A bellows passes a moving shaft into vacuum. Around it we need a sleeve that carries the vacuum wall from the bellows' flange to the bonnet. Vacuum is inside the sleeve, air outside.

Measured along the axis from the flange's face:
- Flange at 0 and bonnet at 29 mm clamp the sleeve between them.
- Each holds an O-ring 30 x 2 in a recess 1.5 mm deep, which seals on the sleeve's end. The bonnet's is a groove that reaches out to 35.4 mm diameter; the flange's is open to the bore around it.
- The sleeve drops into a 36 mm bore.
- The bellows, 26 mm across, moves 54 mm along the inside and may not touch.
- The bonnet's own bore is 28 mm.

It sees 1e-9 mbar and bakes at 120 °C. 600 a year.

Both ends are seal faces, so the sleeve is a plain ring with nothing to interrupt them. I turn it from 316L bar, which is clean in vacuum and takes a fine finish.

The bore is 28 mm: level with the bonnet's, and 1 mm clear of the bellows all round. Outside it measures 35.9 mm, to slip into the 36 mm bore. The edge breaks are only 0.2 mm, so the flat face still reaches 35.5 mm and covers the bonnet's whole groove. At 29 mm long it meets metal at both ends, and each 2 mm ring is squeezed by 0.5 mm, or 25%.

The wall of nearly 4 mm follows from those diameters and is far more than one atmosphere needs.

The model, in CadQuery:

```python
"""Tube."""

import cadquery as cq

TUBE_D = 36
TUBE_BORE = 28
TUBE_L = 29

result = (
    cq.Workplane("XY")
    .circle((TUBE_D - 0.1) / 2)
    .extrude(TUBE_L)
    .faces("<Z or >Z")
    .edges()
    .chamfer(0.2)
    .cut(cq.Workplane("XY").circle(TUBE_BORE / 2).extrude(TUBE_L))
)
```
